- Six struts hang a payload rack under a helicopter. This part gives one strut end its bolt; every strut needs one at each end.
- It stands on the flat face of a steel tube, which is the datum, and joins it permanently. The tube is 25 mm wide (40 mm at two places) with corners rounded to 3 or 4 mm, and this part's plane is turned up to 35° from the tube's length.
- The strut end is pressed flat: 4 mm thick, 33.4 mm wide, with square corners 14 mm past the bolt. It lies against this part's side and is held by one M8 bolt.
- The strut leans up to 48° from square to the tube, within this part's plane, and must be free to take its angle.
- Pull: 3.2 kN in a 5 g landing.
- Outdoors; 600 a year.

The strut's corner decides how high the bolt sits. It swings on a radius of √(14² + 16.7²) = 21.8 mm, so I put the hole 22 mm above the tube. That just clears, if the weld keeps to the lug's far side and ends.

A flat lug of S355 does the rest, laser-cut from 4.76 mm plate with its hole and ready to weld. The bolt bears at 3,200 / (8 × 4.76) = 84 MPa. The leaning pull also bends the foot, which is why it widens to 40 mm: about 2.4 kN at 22 mm gives 41 MPa there, and the strut, which lies 4.4 mm to one side, adds some 62. Above the foot the sides taper to a rounded top at 36 mm. The hole is 8.4 mm, a close clearance for M8; it's the tightened bolt that keeps the rack from rattling. One shape serves all twelve places. At the two where it is turned 35° on a 25 mm tube, one corner of the foot runs 4.5 mm past the tube's edge, and 27 mm of the far side stays on the flat. Taken on those 27 mm alone, whose middle lies 6.5 mm off the bolt's line, the first stress rises to at most (2,380 × 22 + 2,140 × 6.5) / 578 = 115 MPa and the second, as the strut there leans only 39° and pulls straighter, to 107, which S355 still bears.

The part in FreeCAD (millimetres):

```python
"""Strut lug, drawn lying flat: the tube's face is y = 0, and y runs away from it."""

import FreeCAD as App
import Part
from FreeCAD import Vector

LUG_T = 4.76
STRUT_LUG = (40, 36, 22)  # base, height, height of its hole


base, height, eye = STRUT_LUG
points = [(-base / 2, 0), (base / 2, 0), (13, height), (-13, height)]
profile = Part.makePolygon([Vector(x, y, 0) for x, y in points + points[:1]])
part = Part.Face(profile).extrude(Vector(0, 0, LUG_T))

# round the two upright edges at the top of the lug
corners = [e for e in part.Edges
           if e.BoundBox.ZLength > LUG_T / 2 and e.CenterOfMass.y > height / 2]
part = part.makeFillet(12, corners)

part = part.cut(Part.makeCylinder(8.4 / 2, LUG_T + 2, Vector(0, eye, -1)))

result = part
Part.show(result)
```
